Two a year: the body of a dry housing for batteries and motor drivers in an underwater vehicle, used in fresh water to 10 m (0.1 MPa).

It slides lengthwise through frame rings of 220.4 mm bore. A cap closes each end, and the caps' flanges seat on the end faces, 499 mm apart. Each cap has a spigot 202.8 mm in diameter and 22 mm long, with two O-rings centred 8 and 16 mm from the flange. They seal in a bore of 203 mm and stand up to 204.7 mm across before they enter. Six M4 × 25 screws per cap, on a radius of 106.25 mm, pass a 14 mm flange.

Inside, a plastic disc 199 mm across slides along the bore as the housing is closed. The caps come off for service, so the O-rings must go in again and again without being cut.

6061-T6 tube is turned at both ends and outside, then drilled, tapped and anodised. Pressure hardly counts: a 9 mm wall buckles only above 12 MPa, against 0.1. The screws set the wall. At the seal bore, an M4 thread keeps 1.75 mm of metal outside it and 2.75 mm inside.

The outside is 220 mm, to slide in the rings. The 203 mm seal bore is 26 mm deep, because the 22 mm spigot would not enter the 202 mm bore behind it.

Each mouth opens at 20 degrees to 206.2 mm. An O-ring standing at 204.7 mm therefore meets only the ramp, never the edge. Both ends of the ramp are rounded. The ramp ends about 5 mm in, before the first O-ring's seat. The threads are 13 mm deep, for the 11 mm that the screws reach in.

The part in build123d (millimetres):

```python
"""Aft tube."""

from collections import namedtuple
from math import cos, radians, sin, tan
from build123d import *

SEAMS = (145, 655, 840, 1222)
RINGS_X = (SEAMS[0], 470, *SEAMS[1:])
RING_T = 20
TUBE_D, TUBE_WALL, SEAL_BORE, SEAL_DEPTH = 220, 9, 203, 26
LEAD_IN_D, LEAD_IN_ANGLE, LEAD_IN_EDGE, LEAD_IN_BLEND = 206.2, 20, 0.5, 3  # the thickest O-ring stands at 204.7, and meets only the ramp
CAP_T = 14
CAP_SCREW_R = 106.25
CAP_SCREWS = 6
AFT_TUBE_X = (RINGS_X[0] + CAP_T / 2, RINGS_X[2] + RING_T / 2 - CAP_T)
PITCH = {3: 0.5, 4: 0.7, 5: 0.8, 6: 1, 8: 1.25, 10: 1.5, 12: 1.75}
TAP_DRILL = {3: 2.5, 4: 3.3, 5: 4.2, 6: 5, 8: 6.8, 10: 8.5}
UP, DOWN = (0, 0, 1), (0, 0, -1)
Bore = namedtuple("Bore", "at along d depth kind", defaults=["through"])


def round_z(r, angle, z=0):
    return Vector(r * cos(radians(angle)), r * sin(radians(angle)), z)


def bolt_circle(r, count, z, along, d, depth, kind="through", start=0):
    return [Bore(round_z(r, start + k * 360 / count, z), along, d, depth, kind) for k in range(count)]


def drilled_depth(hole):
    """A blind thread has three pitches of plain hole under it."""
    return hole.depth + 3 * PITCH[hole.d] if hole.kind == "tapped" else hole.depth


def drill(holes):
    tools = []
    for hole in holes:
        r = hole.d / 2
        side = [(r, -1), (r, hole.depth + 0.5), (0, hole.depth + 0.5)]
        if hole.kind == "flat":
            side = [(r, -1), (r, hole.depth), (0, hole.depth)]
        elif hole.kind.startswith("sunk"):
            side = [(r + 3.25, -1), (r, 2.25), *side[1:]]
        elif hole.kind == "tapped":
            core, deep = TAP_DRILL[hole.d] / 2, drilled_depth(hole)
            side = [(r, -1), (r, hole.depth), (core, hole.depth), (core, deep), (0, deep + 0.6 * core)]
        section = Face(Wire.make_polygon([(x, 0, z) for x, z in [(0, -1), *side]]))
        tools.append(Plane(hole.at, z_dir=hole.along) * Solid.revolve(section, 360, Axis.Z))
    add(tools, mode=Mode.SUBTRACT)


AFT_TUBE = AFT_TUBE_X[1] - AFT_TUBE_X[0]
TUBE_EDGE = [(TUBE_D / 2 - 0.5, 0), (TUBE_D / 2, 0.5)]
LEAD_IN_DEPTH = (LEAD_IN_D - SEAL_BORE) / 2 / tan(radians(LEAD_IN_ANGLE))
TUBE_MOUTH = [(LEAD_IN_D / 2, 0), (SEAL_BORE / 2, LEAD_IN_DEPTH), (SEAL_BORE / 2, SEAL_DEPTH), (TUBE_D / 2 - TUBE_WALL, SEAL_DEPTH + 2)]
MOUTH_RADII = dict(zip(TUBE_MOUTH, (LEAD_IN_EDGE, LEAD_IN_BLEND)))  # both ends of the ramp are rounded


def tube_holes(length):
    return [*bolt_circle(CAP_SCREW_R, CAP_SCREWS, 0, UP, 4, 13, "tapped"), *bolt_circle(CAP_SCREW_R, CAP_SCREWS, length, DOWN, 4, 13, "tapped")]


length = AFT_TUBE

end = [*TUBE_EDGE[::-1], *TUBE_MOUTH]
with BuildPart() as tube:
    with BuildSketch(Plane.XZ) as wall:
        Polygon(*end, *[(r, length - z) for r, z in end[::-1]], align=None)
        for (r, z), radius in MOUTH_RADII.items():
            fillet([wall.vertices().sort_by_distance((r, at))[0] for at in (z, length - z)], radius)
    revolve(axis=Axis.Z)
    drill(tube_holes(length))

result = tube.part
```
